- Peels pasta ribbons, up to 2 mm thick, out of a cutting roller's grooves just past the nip, and lets them fall.
- Datum: roller axis at mid-length; X away from the nip, Y up, Z along the roller.
- Roller: lands 17.8 mm across, groove floors 10.5 mm. Eleven grooves, 6.4 mm wide, centred every 12.6 mm from Z -59.85 to 66.15.
- Every groove needs contact at its floor, with a few newtons at most.
- Support: a 6.35 mm square steel bar centred at (3.4, -18.2), its upper side leaning 9.9° toward the nip. It is pushed in lengthwise after the comb is in place, and should slide freely.
- Side plates 141 mm apart.
- Food contact, brushed clean, roller speed up to 150 rpm.
- 60,000 a year.

Each tooth has to press on its floor in spite of small errors, so the comb is its own spring. Acetal is springy, slides well on steel and can be moulded in one piece.

The teeth are 5.4 mm wide, with 0.5 mm of room each side. Tooth and blade are 1.2 mm thick and spring over 12 mm between tip and sleeve. They are moulded 0.5 mm too far into the floor, which gives 2 to 3 N each by estimate. A 25° bevel lays the chisel tip on the floor, and a small ramp lifts the ribbon.

A sleeve with a 6.55 mm square tunnel takes the bar with 0.2 mm of play. A long core would need a slide in the mould, so windows open the tunnel from alternate sides and the two mould halves form it between them. The outer windows run out through the ends, which leaves the tunnel clear from end to end. The comb is 140.6 mm long, 0.4 mm short of the space between the plates.

CAD program (CadQuery, mm):

```python
"""Comb, drawn upright. In place it is turned 12° about the roller axis, its upper side toward the nip:
9.9° with the bar, and 2.1° by the bar's play, which the push on the teeth takes up."""

from math import cos, radians, tan
import cadquery as cq

SPAN = 141
RIBBON, LANDS = 6.3, 11
BODY_END = LANDS * RIBBON
GROOVE_D = 10.5  # room for a sheet of 2 under the opposite land
COMB_T = 1.2
COMB_BEVEL = 25
COMB_DRAFT = 0.5
COMB_FILLET = 0.5
TIP_RAMP = 0.6
TOOTH_W = 5.4
TOOTH_TIP, TOOTH_ROOT, BAR_DOWN, COMB_L = 2, 9, 18.5, SPAN - 0.4
SHUT_OFF, TUNNEL_FILLET, RUN_OUT = 3, 0.4, 1.3  # the lean of the windows' ends
BAR_W = 6.35
BAR_PLAY = 0.2
COMB_PRELOAD = 0.5  # the teeth are drawn unbent, so far into the groove floors that each presses with 2.5 to 3 N when new
BEVEL_AT = GROOVE_D / 2 - COMB_PRELOAD
COMB_TIP = BEVEL_AT / cos(radians(COMB_BEVEL)) - TOOTH_TIP * tan(radians(COMB_BEVEL))
COMB_FACE = COMB_TIP + TIP_RAMP
TUNNEL = BAR_W + BAR_PLAY
TUNNEL_X = COMB_T + TUNNEL / 2 - COMB_FACE


def land_centres(first):
    """Where the lands lie along Z; first is 0 for the comb's own roller, 1 for the opposite one, whose lands face the grooves and so give the teeth's places."""
    return [-BODY_END + (2 * k + first + 0.5) * RIBBON for k in range(LANDS)]


def comb_windows(side):
    """The windows that open the tunnel behind each tooth (side 1), or in front between the teeth (side -1).
    The outer window of each side runs out through the comb's end, so that the tunnel is open at both ends."""
    depth, centres = TUNNEL + COMB_T, land_centres(side > 0)
    floor = TUNNEL_X - side * TUNNEL / 2
    mouth = TUNNEL / 2 + depth * tan(radians(COMB_DRAFT))
    channel = (  # a channel over the whole length
        cq.Workplane("XY", origin=(floor, -BAR_DOWN, -SPAN))
        .polyline([(0, -TUNNEL / 2), (side * depth, -mouth), (side * depth, mouth), (0, TUNNEL / 2)])
        .close()
        .extrude(2 * SPAN)
        .edges("|Z and <X" if side > 0 else "|Z and >X")
        .fillet(TUNNEL_FILLET)
    )
    wide = (RIBBON + (depth + COMB_T) * tan(radians(SHUT_OFF))) / 2
    narrow = wide - depth * tan(radians(SHUT_OFF))
    windows = cq.Workplane("XZ", origin=(floor, 0, 0))  # of which every other ribbon's width is kept
    for z in (*centres, side * (BODY_END - RIBBON / 2 + RUN_OUT)):
        windows = (
            windows.polyline([(0, z - narrow), (side * depth, z - wide), (side * depth, z + wide), (0, z + narrow)])
            .close()
            .extrude(2 * BAR_DOWN)
        )
    return windows.intersect(channel)


sleeve = TUNNEL + 2 * COMB_T
blade = BAR_DOWN - TOOTH_TIP
lean = tan(radians(COMB_DRAFT))
comb = (  # blade, and sleeve round the bar
    cq.Workplane("XY", origin=(-COMB_FACE, -BAR_DOWN, -COMB_L / 2))
    .polyline(
        [
            (0, -sleeve / 2),
            (sleeve, -sleeve / 2 + sleeve * lean),
            (sleeve, sleeve / 2 - sleeve * lean),
            (COMB_T, sleeve / 2 - COMB_T * lean),
            (COMB_T, blade - (COMB_T - TIP_RAMP) / tan(radians(COMB_BEVEL))),  # the chisel tip lies on the groove floor
            (TIP_RAMP, blade),  # and its ramp lifts the ribbon
            (0, blade - TIP_RAMP),
        ]
    )
    .close()
    .extrude(COMB_L)
    .edges(cq.selectors.NearestToPointSelector((COMB_T - COMB_FACE, sleeve / 2 - BAR_DOWN, 0)))
    .fillet(COMB_FILLET)
)
teeth = (  # teeth
    cq.Workplane("YZ", origin=(-COMB_FACE, 0, 0))
    .pushPoints([(-TOOTH_ROOT - BAR_DOWN / 2, 0)])
    .rect(BAR_DOWN, COMB_L)
    .extrude(sleeve, taper=COMB_DRAFT)
    .pushPoints([(-BAR_DOWN / 2, z) for z in land_centres(1)])
    .rect(BAR_DOWN, TOOTH_W)
    .extrude(sleeve, taper=COMB_DRAFT)
    .edges(
        cq.selectors.BoxSelector(
            (1 - COMB_FACE, -TOOTH_ROOT - 1, 1 - COMB_L / 2),
            (sleeve - 1 - COMB_FACE, -TOOTH_ROOT + 1, COMB_L / 2 - 1),
        )
    )
    .fillet(COMB_FILLET)
)

result = comb.intersect(teeth).cut(comb_windows(1)).cut(comb_windows(-1))
```
